- Two of these cranks, one on each end of a breaker's rotor, move three live 24 kV contact pins through rods. The crank must insulate.
- Datum: rotor axis, angles anticlockwise from the right, breaker earthed.
- Rotor end: cast epoxy, 44 mm across, with two flats 36 mm apart that face left and right, 12 mm long.
- Rod joint: 90 mm from the axis at 100°. The rod runs against the outer face on a pin with a 9.92 mm seat.
- Motion: 90° anticlockwise in two throws of 45°, 1,000 operations.
- Load: buffers brake the shaft with up to 100 N m (estimate, to be tested). Half of it is 50 N m, or 50 / 0.09 ≈ 560 N at the joint.
- Room: 16 mm between switch housing and rod. A steel boss, 18 mm thick, stands 116 mm from the axis at 135°. The top of a steel channel lies 36 mm below the axis.
- Sealed in SF6 with arc products.
- 2,400 a year.

The crank links live pins to an earthed shaft, so it is routed from G10 glass laminate. Epoxy varnish seals the cut fibres against the arced gas.

It is 12 mm thick and so uses the full length of the rotor's flats. The bore is 44.16 mm, and 36.16 mm across its flats, which leaves 0.08 mm a side for adhesive; the flats carry the torque. A router can't cut the four sharp corners where flats meet arcs, so each has a 3 mm relief hole.

The arm is 28 mm wide. At the edge of the 66 mm hub it sees 560 × 57 ≈ 32 N m on 12 × 28² / 6 = 1,568 mm³, or 20 MPa. Fillets of 6 mm ease the corners there. More width would cost clearance: the tip reaches 90 + 14 = 104 mm, and the boss begins at 107 mm. The hub can't grow much either: its radius is 33 mm, and the channel begins at 36 mm.

The 10 mm hole takes the rod's pin with room for glue.

The part in OpenSCAD (millimetres):

```openscad
// Pole crank.

$fn = 192;

ROTOR_D = 44;
ROTOR_FLATS = 36;
POLE_CRANK = 90;
POLE_CRANK_ANGLE = 100;
POLE_CRANK_T = 12;

eps = 0.01;

function polar(r, angle) = [r * cos(angle), r * sin(angle)];

module discs(points, d) {
    for (p = points)
        translate(p) circle(d = d);
}

// A strap with round ends from the origin.
module band(length, angle, wide) {
    rotate(angle)
        hull() {
            circle(d = wide);
            translate([length, 0]) circle(d = wide);
        }
}

module double_d(d, flats) {
    intersection() {
        circle(d = d);
        square([flats, d + 1], center = true);
    }
}

ORIGIN = [[0, 0]];
CRANK_RELIEFS = [
    for (half = [0, 180], side = [-1, 1])
        polar(ROTOR_D / 2 - 0.5, half + side * acos(ROTOR_FLATS / ROTOR_D))
];

module crank() {
    pin = polar(POLE_CRANK, POLE_CRANK_ANGLE);
    difference() {
        // Disc and arm, with 6 mm fillets where they meet
        linear_extrude(POLE_CRANK_T)
            offset(r = -6) offset(delta = 6)
                union() {
                    discs(ORIGIN, 66);
                    band(POLE_CRANK, POLE_CRANK_ANGLE, 28);
                }

        translate([0, 0, -eps])
            linear_extrude(POLE_CRANK_T + 2 * eps) {
                double_d(ROTOR_D + 0.16, ROTOR_FLATS + 0.16);
                discs(CRANK_RELIEFS, 3);
                discs([pin], 10);
            }
    }
}

crank();
```
